Two side plates form the narrow nose of a tool carrier's body, which pitches on the axle. Distances are from the pivot axis.

- Ahead, a front plate's rear face at 372.3 mm; behind, a bulkhead's front face at 137.3 mm. The roof plate's top is 87 mm up, the floor's underside 25 mm down.
- A pivot boss of 63.5 mm diameter passes through on the axis.
- A hose fitting with a 22 mm thread: 348 mm ahead, 63 up.
- Hand access about 265 mm ahead and 33 up, at least 50 × 50 mm. Its cover has M8 screws at (309, 15) and (346, −9), and M6 at (222, −3) and (222, 74), given as ahead, up.
- The axle beneath reaches up to 59 mm below the pivot, 90 mm either way. The nose tilts 17° up and 8° down.
- 250 kg hangs 904 mm ahead, shared by both plates.
- 300 a year.

Bending sets the thickness. At the pivot, 250 kg × 9.81 × 0.904 m = 2,217 N m. If the boss carried nothing, two 7.94 mm plates would see about 141 N/mm² beside its hole, which S355 takes. The welded-in boss lowers that.

The lower edge follows the axle. It runs 25 mm below the pivot, and with the nose right up its rear part passes about 5 mm over the axle. The 63.8 mm boss hole would break through that edge, so a shallow bulge leaves 9 mm of metal under it. Further ahead, beyond the axle, the plate drops to 50 mm below the pivot. That gives 131 to 137 mm of depth where the 58 × 56 mm access window cuts into it.

The part is laser-cut, then drilled and tapped for the cover. The threads go right through, so one plate serves both sides.

The model, in build123d:

```python
"""Nose side, lying flat: x runs toward the rear and y up from the ground, so the pivot axis is at (0, 325)."""

from collections import namedtuple
from functools import cache
from build123d import *

Drilling = namedtuple("Drilling", "at way d depth tap tap_depth pitch ream", defaults=(0, 0, 0, 0))
COARSE = {3: 0.5, 4: 0.7, 5: 0.8, 6: 1, 8: 1.25, 10: 1.5, 12: 1.75, 16: 2}
DOWN = (0, 0, -1)


def tapped(at, way, size, length, pitch=0):
    """A thread of that length, drilled three pitches deeper."""
    step = pitch or COARSE[size]
    return Drilling(at, way, round(size - step + 0.01, 1), length + 3 * step, size, length, pitch)


def tapped_through(points, top, size, pitch=0):
    """Threads down through a plate whose upper face lies at top."""
    return [tapped((x, y, top), DOWN, size, top + 2 * (pitch or COARSE[size]), pitch) for x, y in points]


def grid(xs, ys):
    return [(x, y) for x in xs for y in ys]


def box_outline(u0, u1, v0, v1, radius=None):
    return [(u, v, radius) if radius else (u, v) for u, v in ((u0, v0), (u1, v0), (u1, v1), (u0, v1))]


T8 = 7.94
T13 = 12.7
AXLE_Z = 325
NOSE_Y = -385
NOSE_LOW = 300
NOSE_TOP = 412
GEARBOX_Y = 150
NOSE_FROM = NOSE_Y + T13
BULKHEAD_Y = GEARBOX_Y - T13
PIVOT_BOSS_D = 63.5
PIVOT_BULGE = [(-60, NOSE_LOW, 10), (-34, 284, 15), (34, 284, 15), (60, NOSE_LOW, 10), (BULKHEAD_Y, NOSE_LOW)]
NOSE_SIDE = [(NOSE_FROM, NOSE_TOP), (NOSE_FROM, NOSE_LOW), (-270, 275, 20), (-122, 275, 10), (-104, NOSE_LOW, 10), *PIVOT_BULGE, (BULKHEAD_Y, NOSE_TOP)]
HATCH_SCREWS, HATCH_BOLTS, HATCH_WINDOW = grid((-222,), (322, 399)), [(-309, 340), (-346, 316)], (-265, 358, 58, 56)
HOSE_ELBOW = (-348, 388)
NOSE_SIDE_HOLES = [*tapped_through(HATCH_BOLTS, T8, 8), *tapped_through(HATCH_SCREWS, T8, 6)]


def outline(corners, on=Plane.XY):
    """A sketch through (u, v) or (u, v, radius) corners."""
    with BuildSketch() as sketch:
        Polygon(*[c[:2] for c in corners], align=None)
        for u, v, radius in (c for c in corners if len(c) == 3):
            fillet(sketch.vertices().sort_by_distance((u, v, 0))[0], radius)
    face = sketch.sketch.face()
    return on * (face if face.normal_at().Z > 0 else -face)


def centred(u, v, width, height, radius=None):
    return box_outline(u - width / 2, u + width / 2, v - height / 2, v + height / 2, radius)


def pierce(points, d, on=Plane.XY, reach=120):
    """Round holes right through, square to a plane."""
    with Locations(*[on.location * Pos(u, v) for u, v in points]):
        Cylinder(d / 2, 2 * reach, mode=Mode.SUBTRACT)


def drill(holes):
    """Drilled holes with their points; threads stand at the major diameter."""
    tools = []
    for hole in holes:
        radius, axis = (hole.ream or hole.d) / 2, Plane(hole.at, z_dir=hole.way)
        mouth = [(hole.tap / 2, 0), (hole.tap / 2, hole.tap_depth), (radius, hole.tap_depth)] if hole.tap else [(radius, 0)]
        section = [(0, 0), *mouth, (radius, hole.depth), (0, hole.depth + 0.6 * radius)]
        tools.append(Solid.revolve(Face(Wire.make_polygon([axis.from_local_coords((r, 0, z)) for r, z in section])), 360, Axis(hole.at, hole.way)))
    if tools:
        add(tools, mode=Mode.SUBTRACT)


def window(corners, on=Plane.XY, reach=60):
    extrude(outline(corners, on), amount=reach, both=True, mode=Mode.SUBTRACT)


def plate(corners, t, holes=(), drilled=(), windows=()):
    """A flat plate on z = 0; holes are (points, diameter)."""
    with BuildPart() as piece:
        extrude(outline(corners), amount=t)
        for points, d in holes:
            pierce(points, d)
        for corners in windows:
            window(corners)
        drill(drilled)
    return piece.part


@cache
def make_nose_side():
    return plate(NOSE_SIDE, T8, [([(0, AXLE_Z)], PIVOT_BOSS_D + 0.3), ([HOSE_ELBOW], 22.5)], NOSE_SIDE_HOLES, [centred(*HATCH_WINDOW, 10)])


result = make_nose_side()
```
